Eight times a year a gear motor has to be coupled to a rover wheel's hub so that it passes torque but none of the wheel's weight or knocks, which the hub's own bearing carries. Measured from the gearhead's mounting face, its 7.98 mm shaft is 22 long, and over the last 12 has a flat 3 mm from the axis; the hub, in anodised aluminium, surrounds it with a square socket, 12.2 mm across with 2.5 mm corner radii, from 6 to 22.5. The torque is 3.1 Nm in steady driving and 5.7 Nm at most, in both directions, and the hub may sit up to 0.1 mm off the shaft's axis.

The joint slides one way on the shaft and the other way in the hub. I make a block of phosphor bronze, which slides well on steel and on anodised aluminium when greased, and bond it to neither.

A 12 mm square bonded to the shaft would be simpler. It floats by 0.1 each way in the 12.2 socket, but only while no torque is on. Under torque it turns until it touches, and with the hub 0.1 off, one side takes it all, 3.5 mm from the axis. That pushes the shaft sideways with up to 3.1 / 0.0035 = 890 N, and 1,630 N at 5.7 Nm.

So the block has a slot, 6.04 wide, that slides along two flats on the shaft. The gear motor's designer is asked for the second flat, opposite the first and as long, 6 mm across the two; the block does not go onto a shaft with only one. Its outside is 12.16 along the flats and 11.9 across them, so that in the hub it slides across them, by 0.15 each way. Shaft and hub then each turn it with two equal and opposite forces, and only friction is left to push the shaft sideways. With grease, at a coefficient of 0.1, that is 2 x 0.1 x 3.1 / 0.00526 = 118 N on the flats and 2 x 0.1 x 3.1 / 0.0069 = 90 N in the hub, at right angles: together about 150 N, and 270 N at 5.7 Nm. Beyond that the block slides, and weight and knocks stay with the hub's bearing. The gear motor's designer is also asked to check that the gearhead bears this friction.

The flats' inner ends and the socket's bottom keep the block in place. Its length of 11 mm leaves it 1.5 mm of end play between them.

The slot is 8.5 long. A mill cannot cut sharp corners, so the slot's have a radius of 1.5. That leaves its long sides straight for 5.5, and the shaft's flats, 5.26 wide, stay on them with the hub 0.1 off. The outside corners have the socket's 2.5 mm radius, and a 0.5 chamfer at the outer end leads the block into the hub. Outside and slot are milled in one set-up from square bar, which keeps them concentric.

The part in CadQuery (millimetres):

```python
"""Drive dog. Slides, greased, along the two flats of the gearhead's shaft, and across them in the hub's socket. z = 0 is its inner end, 10 to 11.5 from the gearhead's mounting face; z runs toward the wheel, and the flats face +x and -x"""

import cadquery as cq

LEAD_IN = 0.5
SLIP = 0.04  # play of the shaft's flats in the slot, and of the block in the socket along the flats
SQUARE_R = 2.5
MOTOR_FLAT = 3  # from the axis to each of the shaft's two flats
SOCKET = 12.2
DOG = (11.9, SOCKET - SLIP)  # across the flats, along them
DOG_L = 11
DOG_SLOT, DOG_SLOT_R = (2 * MOTOR_FLAT + SLIP, 8.5), 1.5  # across the flats, along them; the cutter's radius

slot = cq.Workplane("XY").rect(*DOG_SLOT).extrude(DOG_L).edges("|Z").fillet(DOG_SLOT_R)

result = (
    cq.Workplane("XY")
    .rect(*DOG)
    .extrude(DOG_L)
    .edges("|Z")
    .fillet(SQUARE_R)
    .faces(">Z")
    .edges()
    .chamfer(LEAD_IN)
    .cut(slot)
)
```
